The rear of a round robot's base needs a cover with a doorway for the battery. Datum is the centre on the floor, with +y to the rear.

Outside, the radius is 250 at the lower edge, height 38, and about 247 at the top, 303. There it meets the underside of another shell's flange, 3 thick, and above that a steel deck with M4 threads on radius 234, at 120 and 155 degrees to each side of the nose. Screws come from below and clamp both shells. A steel rim of radius 246, at height 67 to 72, steadies the lower part. The front covers end at y 76 at the bottom, leaning forward 1 degree; show an even seam of 0.6.

The doorway's sides lie 27.5 degrees to each side of the rear, its top edge at 280, with 12 mm corners. The door hooks 6 mm up behind your wall at x ±60. Chair legs and mops will hit the cover. 2,000 a year.

I mould it in ABS with a 3 mm wall, since the cover needs a curved wall and a flange in one piece. The core comes from below, so the wall tapers upward and the doorway's sides part by 1 degree toward the floor.

At the top a flange runs inward to radius 227 and takes the four screws. Moulded ABS of this size may vary by 0.2 %, or 0.8 mm over the 405 mm between the front two screws. Round 4.5 mm holes would take up only 0.5. I make them slots, 4.5 x 5.5 mm, pointing to the middle: they take up 1.37 mm on that span, and their sides still centre the cover.

Over the doorway a strip 23 mm high remains. The flange stiffens it, and the door's hooks find plain wall behind it. The inside stands 0.65 mm off the steel rim, which therefore backs the wall when something hits it.

The part in CadQuery (millimetres):

```python
"""Rear skirt."""

import math
import cadquery as cq

SKIRT_Z = 38
SEAM_Z = 303
WAIST_Z = 465
WALL = 3
SEAM = 0.6
BODY_R = [(SKIRT_Z, 250), (SEAM_Z, 247)]  # z, radius; the taper is the moulds' draft
JOINT_Y, JOINT_LEAN = 76, 1  # the front covers' end at the lower edge, and its lean forward in degrees
CLEAR = {3: 3.4, 4: 4.5, 5: 5.5, 6: 6.6}
RIM_R, FLANGE_R = 234, 227
SKIRT_ANGLES = (-155, -120, 120, 155)
RIM_SLOT = 5.5  # length of the slots for the flange's screws
DOOR_TOP, DOOR_ANGLE, DOOR_CORNER = 280, 27.5, 12


def tan(degrees):
    return math.tan(math.radians(degrees))


def radius(z):
    """The body's outer radius at a height."""
    (z0, r0), (z1, r1) = BODY_R
    return r0 + (r1 - r0) * (z - z0) / (z1 - z0)


def rim_slots(angles):
    """Slots for the screws round the deck's rim. They point to the middle, so that they take up a moulding's shrinkage and their sides keep it centred."""
    slots = cq.Workplane("XY")
    for angle in angles:
        slots = slots.union(
            cq.Workplane("XY", origin=(0, 0, SEAM_Z))
            .transformed(rotate=(0, 0, angle - 90))
            .center(RIM_R, 0)
            .slot2D(RIM_SLOT, CLEAR[4])
            .extrude(WALL + 1, both=True)
        )
    return slots


def before_joint(grow=0.0):
    """All that lies before the joint of the front covers with the rear skirt."""
    joint = [(JOINT_Y + grow - (z - SKIRT_Z) * tan(JOINT_LEAN), z) for z in (0, WAIST_Z)]
    return (
        cq.Workplane("YZ")
        .polyline([(-330, 0), *joint, (-330, WAIST_Z)])
        .close()
        .extrude(330, both=True)
    )


def door_outline(z):
    wider = (DOOR_TOP - z) * tan(1)
    return [(side * (y * tan(DOOR_ANGLE) + wider), y) for side, y in ((-1, 150), (1, 150), (1, 300), (-1, 300))]


def doorway():
    """The notch in the skirt's rear. Its sides point to the middle of the robot, and part a little toward the floor."""
    floor = SKIRT_Z - 5
    return (
        cq.Workplane("XY", origin=(0, 0, floor))
        .polyline(door_outline(floor))
        .close()
        .workplane(offset=DOOR_TOP - floor)
        .polyline(door_outline(DOOR_TOP))
        .close()
        .loft(ruled=True)
        .faces(">Z")
        .edges("<X or >X")
        .fillet(DOOR_CORNER)
    )


# the wall, with the flange at its top
skirt = (
    cq.Workplane("XZ")
    .polyline([
        (radius(SKIRT_Z), SKIRT_Z),
        (radius(SEAM_Z), SEAM_Z),
        (FLANGE_R, SEAM_Z),
        (FLANGE_R, SEAM_Z - WALL),
        (radius(SEAM_Z - WALL) - WALL, SEAM_Z - WALL),
        (radius(SKIRT_Z) - WALL, SKIRT_Z),
    ])
    .close()
    .revolve(360, (0, 0), (0, 1))
    .cut(before_joint(SEAM))
    .cut(doorway())
    .cut(rim_slots(SKIRT_ANGLES))
)

result = skirt
```
